This shackle closes an outdoor padlock through hasp eyes of 9 mm, holds a pull of 3,000 N, and leaves 18 mm of height above a screw head 1.3 mm over the lock's top, the datum. Its legs run in 8.3 mm bores 30.6 mm apart, which end 16.7 and 38.9 mm down; 11.5 mm down, a bolt faces each leg from the inside, its 50° cone ending in a 2.5 mm flat 2.7 mm short of the leg's axis, and it must be pushed back by the rising leg and still fit when the shackle is pressed 0.4 mm too far. A spring 5.7 mm across, seated 45.3 mm down in the deep bore, lifts the shackle 18 mm, where a fixed 2 mm cross pin, 8.2 mm down and 4.15 mm outside that leg's axis, must stop it and let it swing round. Salt air; 100,000 a year.

A 9 mm eye takes an 8 mm bar, here 420 stainless steel, bent and machined soft, then hardened and polished. The bend leaves 21.8 mm over the lock's top, 20.5 over the screw head.

Each leg has a notch with 50° flanks, which push the bolts back, and a 2 mm root radius; it is 0.4 mm longer than the bolt needs, for the overtravel. The long leg's notch, with the pin's flat behind it, leaves about 38 mm²: 1,500 / 38 = 40 MPa, with bending on top.

A flat 1 mm deep lets the long leg pass the pin. At its lower end a groove, 6 mm across and 2.2 mm wide, takes the pin when the shackle is up, so that it can turn; the bolt's 2.5 mm flat bridges this groove. The foot is drilled 6 mm wide to house the spring. The short leg goes 16 mm down, so after 18 mm it swings 2 mm clear.

The model, in CadQuery:

```python
"""Shackle, shut in the lock. z runs up from 56 mm below the lock's top; the long leg stands at +y."""

from math import cos, radians, sin, tan
import cadquery as cq

BAR, LEG, CROWN = 8, 15.3, 85.8
STAMP_W, STAMP_DEEP, STAMP_ARC = 3, 0.6, 40
SHORT_END, LONG_END, TIP, LIFT, OVERTRAVEL, FOOT_D, FOOT_DEEP, FOOT_POINT = 40, 17.5, 0.6, 18, 0.4, 6, 9.7, 1.1
NOTCH_R, FLANK, ENGAGE, GROOVE_D, GROOVE_W = 2, 50, 1.3, 6, 2.2  # flanks of 50 degrees push the bolts back even when dry
PIN_D = 2
PIN_Z = 47.8
SLEEVE_D = 8
RECODE_STROKE = 4.9
LEG_ROOM = 0.3
NOSE_D = 2.5
TAIL_D = 1.6
FIT = 0.1
ROOM = 0.3
ROOF = 50.2
CAM_TOP = ROOF - RECODE_STROKE
BOLT_THROW = ENGAGE + LEG_ROOM
LAND_R = SLEEVE_D / 2 + BOLT_THROW - FIT
BOLT_Y, BOLT_Z = LAND_R + FIT, CAM_TOP - TAIL_D / 2
BOLT_L = LEG - BAR / 2 + ENGAGE - BOLT_Y
NOTCH_Y = BOLT_Y + BOLT_L + FIT + NOSE_D / 2 / tan(radians(FLANK)) - NOTCH_R / sin(radians(FLANK))
BEND_Z = CROWN - BAR / 2 - LEG
GROOVE_Z = PIN_Z - PIN_D / 2 - LIFT
FLAT_TOP = PIN_Z + PIN_D / 2 + OVERTRAVEL + ROOM


def notch_path():
    """The (y, z) corners that a notch's root radius follows; it leaves the bolt free with the shackle pushed right home."""
    y, z = NOTCH_Y - NOTCH_R * cos(radians(FLANK)), NOTCH_R * sin(radians(FLANK))
    return [(y, BOLT_Z - z), (NOTCH_Y, BOLT_Z), (NOTCH_Y, BOLT_Z + OVERTRAVEL), (y, BOLT_Z + OVERTRAVEL + z)]


def on_bend(radius, angle):
    """The (y, z) point at a radius and angle about the centre of the bend."""
    return radius * cos(radians(angle)), BEND_Z + radius * sin(radians(angle))


path = (
    cq.Workplane("YZ")
    .moveTo(LEG, LONG_END)
    .lineTo(LEG, BEND_Z)
    .threePointArc((0, BEND_Z + LEG), (-LEG, BEND_Z))
    .lineTo(-LEG, SHORT_END)
)
shackle = cq.Workplane("XY", origin=(0, LEG, LONG_END)).circle(BAR / 2).sweep(path)
shackle = shackle.faces("%PLANE").edges().chamfer(TIP)

# sunk flat on the crown
inner, outer = LEG - STAMP_W / 2, LEG + STAMP_W / 2
start, end = 90 - STAMP_ARC / 2, 90 + STAMP_ARC / 2
stamp = (
    cq.Workplane("YZ", origin=(STAMP_DEEP - BAR / 2, 0, 0))
    .moveTo(*on_bend(outer, start))
    .threePointArc(on_bend(outer, 90), on_bend(outer, end))
    .tangentArcPoint(on_bend(inner, end), relative=False)
    .threePointArc(on_bend(inner, 90), on_bend(inner, start))
    .tangentArcPoint(on_bend(outer, start), relative=False)
    .close()
    .extrude(-BAR)
)
shackle = shackle.cut(stamp)

# notches for the bolts
notch = cq.Workplane("YZ").polyline(notch_path()).close().offset2D(NOTCH_R).extrude(BAR, both=True)
shackle = shackle.cut(notch).cut(notch.mirror("XZ"))

# flat that passes the stop pin
flat = (
    cq.Workplane("YZ", origin=(0, LEG + GROOVE_D / 2, GROOVE_Z))
    .rect(BAR, FLAT_TOP - GROOVE_Z, centered=False)
    .extrude(BAR, both=True)
)
shackle = shackle.cut(flat)

# groove in which the open shackle swivels
groove = cq.Workplane("XY", origin=(0, LEG, GROOVE_Z)).circle(BAR).circle(GROOVE_D / 2).extrude(GROOVE_W)
shackle = shackle.cut(groove)

# the spring stands in the drilled foot
foot = (
    cq.Workplane("XZ", origin=(0, LEG, LONG_END))
    .polyline([
        (0, 0),
        (FOOT_D / 2, 0),
        (FOOT_D / 2, FOOT_DEEP),
        (FIT, FOOT_DEEP + FOOT_POINT),
        (0, FOOT_DEEP + FOOT_POINT),
    ])
    .close()
    .revolve(360, (0, 0, 0), (0, 1, 0))
)
shackle = shackle.cut(foot)

result = shackle
```
